We need the ring that joins two tubes of a deep-sea pressure hull and carries a plate inside. Measure from the plane where the tube faces meet.

- Tubes: Ø240 outside. Each bore is Ø222.4 to 14.5 mm deep, then ramps to Ø220 at 19 mm and stays so to 42 mm. Each face is recessed Ø226.2 × 3.1.
- A 4 mm nylon cord locks each tube, 10 mm from the plane, centred on R110.4. A 4 mm pin at the bottom clocks both tubes.
- Inside plate: Ø198, its face 35 mm aft, six M5 on a 168 mm circle, the first 30° from the top. A leak probe takes one M3, 86 mm below the axis.
- From the front, a battery pack of Ø204.5 comes within 17 mm of the plane, and its Ø196 end plate within 3 mm.
- The pack's roll frame, Ø192, turns inside the ring as far as 13 mm aft. Its gears and motor screws reach on to the plate, within 73 mm of the axis.

Seawater at 12 MPa reaches the seam; the inside is dry and evacuated. Forty a year.

The ring must seal two tubes at 12 MPa and let a battery pack run into it. All its working faces are round, so it is turned from a 6061-T6 ring blank, one spigot at a time.

- The spigots are Ø219.8 × 38, with 0.1 mm of play all round. Near the plane they step up to Ø222.2 to follow the tube's mouth.
- A collar Ø226 × 6 fills the two recesses and stops the tubes where the halves of each cord groove line up.
- Water in the seam presses the tube's mouth from both sides but the ring only from outside, so the gap opens. Each spigot therefore has two grooves 6.2 mm wide, for an O-ring and a back-up ring on its dry side.
- The bore is Ø200, opened to Ø208 over the front 23 mm for the pack. That leaves 3.25 mm of metal under the front seal grooves, the price of the pack's travel.
- An 8 mm web takes the plate's threads.

The model, in CadQuery:

```python
"""Joining ring."""

import math
import cadquery as cq

LEAD_IN = 0.5


def around(radius, *angles):
    return [(radius * math.sin(math.radians(a)), radius * math.cos(math.radians(a))) for a in angles]


def spaced(count, first=0):
    return [first + 360 * k / count for k in range(count)]


HULL_R, BORE_R, SPIGOT_R, SPIGOT_BORE_R, SPIGOT = 120, 110, 109.9, 100, 38  # the play leaves room for hard anodising on both
MOUTH_R, MOUTH, RAMP = 111.2, 14.5, 4.5
SPIGOT_ROOT_R = MOUTH_R + SPIGOT_R - BORE_R
RING_COLLAR_R = 113
RING_COLLAR = 3
CORD_Z = 10
CORD_GROOVE = 4.2
CORD_R = 110.4
PIN_ANGLE = 180
PIN_D = 4
PIN_FOOT_R = 105.5
SEAL_Z, SEAL_W, SEAL_ROOT_R = (23, 31), 4.8, 107.25  # ISO 3601-2 piston grooves
BACKUP_T = 1.4
RING_WEB_Z, RING_WEB, RING_WEB_R, PLATE_BOLT_R = 27, 8, 76, 84
RELIEF_R, RING_RELIEF = 104, 23  # the moving pack runs into a ring's fore spigot
PLATE_BOLT_ANGLES = spaced(6, 30)
RING_PROBE = (0, -86)


def turned(*points):
    """The half section through the points, revolved about Z."""
    return cq.Workplane("XZ").polyline(points).close().revolve(360, (0, 0), (0, 1))


def band(r0, r1, z0, z1):
    """A ring between two radii and two heights."""
    return turned((r0, z0), (r1, z0), (r1, z1), (r0, z1))


def spigot(way, backup=0):
    """A hull spigot that runs from z = 0 along way, stepped like the tube's mouth, with its cord groove and two seal grooves, wider by a back-up ring."""
    step, ramp = SPIGOT_ROOT_R, MOUTH - 0.3
    body = turned((SPIGOT_BORE_R, 0), (step, 0), (step, way * ramp), (SPIGOT_R, way * (ramp + RAMP)), (SPIGOT_R, way * (SPIGOT - 3)), (SPIGOT_R - 1, way * SPIGOT),
                  (SPIGOT_BORE_R + 1, way * SPIGOT), (SPIGOT_BORE_R, way * (SPIGOT - 1)))
    for z, w, root in [(CORD_Z, CORD_GROOVE, CORD_R - CORD_GROOVE / 2)] + [(z - backup / 2, SEAL_W + backup, SEAL_ROOT_R) for z in SEAL_Z]:
        body = body.cut(band(root, HULL_R, way * z - w / 2, way * z + w / 2))
    return body


def relief(bore, start, end):
    """The cutter that widens the bore of a spigot that points to -Z, on a cone between these distances from the joint."""
    return turned((0, -start), (bore, -start), (RELIEF_R, -end), (RELIEF_R, LEAD_IN - SPIGOT), (RELIEF_R + LEAD_IN, -SPIGOT), (0, -SPIGOT))


def web_holes(points, d):
    return cq.Workplane("XY", origin=(0, 0, RING_WEB_Z)).pushPoints(points).circle(d / 2).extrude(RING_WEB)


def pin_hole(z, angle):
    pin = cq.Workplane("XZ", origin=(0, HULL_R, z)).circle(PIN_D / 2).extrude(HULL_R - PIN_FOOT_R + 0.5)
    return pin.rotate((0, 0, 0), (0, 0, 1), -angle)


result = (
    spigot(1, BACKUP_T)
    .union(spigot(-1, BACKUP_T))
    .union(band(BORE_R, RING_COLLAR_R, -RING_COLLAR, RING_COLLAR))
    .cut(relief(SPIGOT_BORE_R, SPIGOT - RING_RELIEF - (RELIEF_R - SPIGOT_BORE_R), SPIGOT - RING_RELIEF))
    .union(band(RING_WEB_R, SPIGOT_BORE_R, RING_WEB_Z, RING_WEB_Z + RING_WEB))
    .cut(web_holes(around(PLATE_BOLT_R, *PLATE_BOLT_ANGLES), 5))
    .cut(web_holes([RING_PROBE], 3))
    .cut(pin_hole(0, PIN_ANGLE))
)
```
